Design the low cover that closes a mobile robot's underside; 200 a year. Heights are from the floor, x and y from the middle between the drive wheels, y ahead.

- It hangs from nine M4 spacers ending at 40: (±212, 0), (±86, ±210), (±215, 92), (0, 92). They stand under a floor plate 465 square with corners of 86, from 70 to 76. The shell above starts at 76. Stay above 30.
- Castors at (±161, -150) and (±161, 163) sweep circles of 125.
- The drive units fill x = 98 to 193 on each side. At this height the tyres reach 68 either side of the axle.
- Two sensors look down at (±105, -208.5), and a 12 mm hose passes at (54, 116).
- Bumper foam is bonded round the front. The bumper's band, 485 across inside, is screwed to each side by M4 blind nuts (6 mm holes) at y = 60 and 120, height 49. Its 3 mm cable enters at the front centre, height 65.

It gets wet from mopping and takes the bumper's push.

Spacers at 40 and a shell at 76 leave room for a shallow pan: 474 square, 38 deep, open side up, with its underside at 37. The band's 485 leaves 5.5 a side for packing. Inside, the rim passes the floor plate's edge with 1.3 to spare.

The pan is thermoformed in ABS from 4 mm sheet, which draws down to 3.1. The walls lean 1.1 degrees and the lower edge is rounded with 6, so it leaves the hollow tool. The corners have a radius of 90.

All openings in the floor are routed. The castors get 127, about 1 mm clear of their sweep. At the front corners only 4.5 mm then remains to the outside, so the upright wall has to stiffen that strip. Each drive unit gets 108 × 146, which clears the tyre by 5 at either end.

The sensors look through 16 mm holes, and the hose has the same. The holes for the band's nuts and the cable are drilled in a jig, since they lie in the sides.

The part in CadQuery (millimetres):

```python
"""Skirt; z = 0 at its underside, 36.9 above the floor."""

import math
import cadquery as cq

WALL = 3  # only sets how far the cutters reach; the pan's own wall is SKIRT_WALL
EDGE_R = 6  # formed edges
DRAFT = 1.1  # degrees on the formed walls
LEAN = math.tan(math.radians(DRAFT))
SKIRT_H, SKIRT_W, SKIRT_R = 38, 474, 90
SKIRT_WALL = 3.1  # what forming leaves of a 4 mm sheet
BAND_HOLES = [(60, 49), (120, 49)]
CLEAR = {3: 3.4, 4: 4.5, 5: 5.5, 6: 6.6, 8: 9}  # clearance holes
FLOOR_Z = 70
STANDOFF_SKIRT = 30
SKIRT_Z = FLOOR_Z - STANDOFF_SKIRT - SKIRT_WALL
CASTOR_ROOM = 127
CASTOR_X, CASTOR_Y = 161, (-150, 163)
CASTORS = [(side * CASTOR_X, y) for y in CASTOR_Y for side in (1, -1)]
SKIRT_WELL = (144, 108, 146)  # middle, width, length
CLIFF_X = 105
CLIFF_Y = -208.5
CLIFF_WINDOW = 16
RIVET_NUT_D = 6
OVERFLOW_AT = (54, 116)
HOSE_HOLE = 16


def grid(at, pitch):
    """The corners of a rectangle of holes about a point; a pitch of 0 gives a pair."""
    return sorted({(at[0] + i * pitch[0] / 2, at[1] + j * pitch[1] / 2) for i in (-1, 1) for j in (-1, 1)})


def around(x, y):
    return grid((0, 0), (2 * x, 2 * y))


CLIFFS = grid((0, CLIFF_Y), (2 * CLIFF_X, 0))
SKIRT_STANDOFFS = around(212, 0) + around(86, 210) + [(k * 215, 92) for k in (-1, 0, 1)]


def rounded(width, depth, radius):
    return cq.Sketch().rect(width, depth).vertices().fillet(radius)


def pan(width, depth, radius, height, inset=0, past=0):
    """A drafted pan, open side up; inset gives the room inside it."""
    sections = []
    for z in (inset, height + past):
        i = inset + (height - z) * LEAN
        section = rounded(width - 2 * i, depth - 2 * i, radius - i)
        sections.append(section.moved(cq.Location(cq.Vector(0, 0, z))))
    return (
        cq.Workplane("XY")
        .placeSketch(*sections)
        .loft(ruled=True)
        .faces("<Z")
        .edges()
        .fillet(EDGE_R - inset)
    )


def skirt_body(inset=0, past=0):
    return pan(SKIRT_W, SKIRT_W, SKIRT_R, SKIRT_H, inset, past)


BUMPER_LEAD_Z, BUMPER_LEAD_D = 65, 6

result = skirt_body().cut(skirt_body(SKIRT_WALL, 1))

for points, d in (
    (CASTORS, CASTOR_ROOM),
    (CLIFFS, CLIFF_WINDOW),
    ([OVERFLOW_AT], HOSE_HOLE),
    (SKIRT_STANDOFFS, CLEAR[4]),
):
    result = result.cut(cq.Workplane("XY").pushPoints(points).circle(d / 2).extrude(WALL + 1))

wells = (
    cq.Workplane("XY")
    .pushPoints(around(SKIRT_WELL[0], 0))
    .rect(*SKIRT_WELL[1:])
    .extrude(WALL + 1)
    .edges("|Z")
    .fillet(10)
)
result = result.cut(wells)

# the bumper's lead and rivet nuts
lead = (
    cq.Workplane("XZ")
    .center(0, BUMPER_LEAD_Z - SKIRT_Z)
    .circle(BUMPER_LEAD_D / 2)
    .extrude(-SKIRT_W)
)
nuts = (
    cq.Workplane("YZ")
    .pushPoints([(y, z - SKIRT_Z) for y, z in BAND_HOLES])
    .circle(RIVET_NUT_D / 2)
    .extrude(SKIRT_W, both=True)
)
result = result.cut(lead).cut(nuts)
```
